In an air-driven oil press, this plate parts the oil barrel (80 mm bore, 100 outside) at its front from the air barrel (120 bore, 127 outside) at its rear. A 59.94 mm ram passes through it; the ram rests with its tip 23 mm behind the plate's front face, the datum, and moves forward. At rest oil must flow freely to and from a supply cup on the right side; by 11 mm of travel it must be shut in, and then be pressed to 24 bar. Air must escape upward, lying or front end down. Six M6 rods on a 114 mm circle hold the oil side, with 12 kN in all, and four M8 rods on a 112 mm square the air side. A valve on the right, 28 mm below the axis, sends 6 bar to the air barrel's front and to an 8 mm tube, 58 mm above the axis. Two M4 screws, 28 mm apart, hold the valve. Two M5 screws hold a cover with gasket and bleed plug on top, and two more, 84 mm apart, a foot below. All six sit 18 mm behind the front face. 300 a year.

The drillings decide the process. Holes enter from five sides, and the oil and air ways must meet inside, so I mill the plate from solid ductile iron. It is dense enough to hold oil, and tough at the M6 threads, which take 2 kN each.

The plate is 134 mm square and 36 mm thick, with 8 mm spigots that centre and seal both barrels. A lip seal sits 13 mm behind the front face, so the ram's full diameter closes it after about 11 mm. Behind it, a groove round the ram is open to the oil at rest. A 3.5 mm hole leads from there up to a well, 34 x 13.5 mm and 29 mm deep, cut from the top. Air collects in the well, and the cup feeds it through a G1/8 port. An O-ring at 31 mm parts oil from air.

Valve air enters the air barrel through 7 mm drillings. From there, 4 mm drillings lead it on to the tube's socket; the cross drilling between them is plugged at the top.

CAD program (CadQuery, mm):

```python
"""Middle plate."""

from math import cos, radians, sin, tan
import cadquery as cq

REAR, FRONT, UP, DOWN, FAR, NEAR = (0, 0, 1), (0, 0, -1), (0, 1, 0), (0, -1, 0), (1, 0, 0), (-1, 0, 0)
PITCH = {4: 0.7, 5: 0.8, 6: 1, 8: 1.25}
G18_D, G18_PITCH = 9.73, 0.907  # G1/8 port
SQUARE = 134
MID_T = 36
SPIGOT = 8
OIL_BORE = 80
AIR_BORE = 120
RAM_D = 60
OIL_CIRCLE = 114
AIR_SPAN = 112
TUBE_Y = 58
SOCKET = 8
WELL_L = 34
WELL_W = 13.5
WELL_X = 25
WELL_Z = 23.5
WELL_DEPTH = 29
CUP_Y = 42
STATIC, MOVING = (2.5, 1.95, 3.3), (3.5, 2.95, 4.7)  # O-ring cord, gland depth and groove width
RAM_SEAL = (68, 13, 6.3)
VALVE_Y = -28


def holes(places, way, d, depth):
    """Like holes from places along way."""
    return [cq.Workplane(cq.Plane(place, normal=way)).circle(d / 2).extrude(depth) for place in places]


def tapped(places, way, d, depth, pitch=0, core=0):
    """Threaded holes, drilled on to core."""
    pitch = pitch or PITCH[d]
    core_d = round(d - pitch + 0.01, 1)
    return holes(places, way, d, depth) + holes(places, way, core_d, core or depth + 2.5 * pitch)


def circle(d, count, z):
    return [(d / 2 * cos(a), d / 2 * sin(a), z) for a in (radians(360 * k / count) for k in range(count))]


def pairs(z, *spots):
    return [(side * x, y, z) for x, y in spots for side in (-1, 1)]


def seal_groove(d, z, seal, side=-1):
    return d + side * 2 * seal[1], z, seal[2]


def tube_socket(z, way):
    """With a 60 degree lead-in for the tube's O-ring."""
    place = (0, TUBE_Y, z)
    lead_in = cq.Solid.makeCone(9 / 2, 0, 4.5 / tan(radians(30)), cq.Vector(*place), cq.Vector(*way))
    return holes([place], way, 8, SOCKET) + [cq.Workplane(obj=lead_in)]


HALF = SQUARE / 2
SPIGOT_PLAY = 0.08


def spigot(d, z, length, groove):
    root, groove_z, width = groove
    ring = cq.Workplane("XY", origin=(0, 0, groove_z)).circle(d / 2 + 5).circle(root / 2).extrude(width)
    return cq.Workplane("XY", origin=(0, 0, z)).circle((d - SPIGOT_PLAY) / 2).extrude(length).cut(ring)


MID_END, MID_Z, CROSS_Z, RETURN_Y = MID_T + SPIGOT, MID_T / 2, 11, 41
NECK_GROOVE, MID_GROOVE = seal_groove(OIL_BORE, 2 - SPIGOT, STATIC), seal_groove(AIR_BORE, MID_T + 2.7, STATIC)
RAM_GROOVE = seal_groove(RAM_D, 31, MOVING, 1)
MID_OIL_TAPS = tapped(circle(OIL_CIRCLE, 6, 0), REAR, 6, 10.5, core=12.2)
MID_AIR_TAPS = tapped(pairs(MID_T, (AIR_SPAN / 2, AIR_SPAN / 2), (AIR_SPAN / 2, -AIR_SPAN / 2)), FRONT, 8, 14)
MID_SOCKET = tube_socket(0, REAR)
MID_RETURN = (
    holes([(0, TUBE_Y, 0)], REAR, 4, CROSS_Z + 1)
    + holes([(0, RETURN_Y, MID_END)], FRONT, 4, MID_END - CROSS_Z)
    + holes([(36, VALVE_Y, MID_END)], FRONT, 7, MID_END - MID_Z + 3)
)
MID_PLUG = tapped([(0, HALF, CROSS_Z)], DOWN, 5, 6.5, core=HALF - RETURN_Y + 2.5)
FILL_GROOVE = (RAM_D + 8, WELL_Z - 2, 4)
MID_FILL = holes([(15, HALF - WELL_DEPTH, WELL_Z)], DOWN, 3.5, 10)
CUP_PORT = tapped([(HALF, CUP_Y, WELL_Z)], NEAR, G18_D, 9, G18_PITCH, 11)
CUP_WAY = holes([(HALF, CUP_Y, WELL_Z)], NEAR, 6, HALF - WELL_X - 10)
MID_PORT = holes([(HALF, VALVE_Y, MID_Z)], NEAR, 7, HALF - 34)
MID_VALVE_TAPS = tapped([(HALF, VALVE_Y + y, MID_Z) for y in (-14, 14)], NEAR, 4, 9)
MID_COVER_TAPS = tapped([(x, HALF, MID_Z) for x in (-40, 47)], DOWN, 5, 10)  # uneven, so that cover and gasket fit one way
MID_FOOT_TAPS = tapped([(x, -HALF, MID_Z) for x in (-42, 42)], UP, 5, 10)

plate = (
    cq.Workplane("XY")
    .box(SQUARE, SQUARE, MID_T, centered=(True, True, False))
    .union(spigot(OIL_BORE, -SPIGOT, SPIGOT, NECK_GROOVE))
    .union(spigot(AIR_BORE, MID_T, SPIGOT, MID_GROOVE))
)

bore = holes([(0, 0, -SPIGOT)], REAR, RAM_D, MID_END + SPIGOT)
for d, z, width in (RAM_SEAL, FILL_GROOVE, RAM_GROOVE):
    bore += holes([(0, 0, z)], REAR, d, width)

well = (
    cq.Workplane(cq.Plane((WELL_X, HALF, WELL_Z), xDir=FAR, normal=DOWN))
    .slot2D(WELL_L, WELL_W)
    .extrude(WELL_DEPTH)
)

for tool in (
    bore + [well]
    + MID_OIL_TAPS + MID_AIR_TAPS + MID_SOCKET + MID_RETURN + MID_PLUG + MID_FILL
    + MID_PORT + MID_VALVE_TAPS + MID_COVER_TAPS + MID_FOOT_TAPS
    + CUP_PORT + CUP_WAY
):
    plate = plate.cut(tool)

result = plate
```
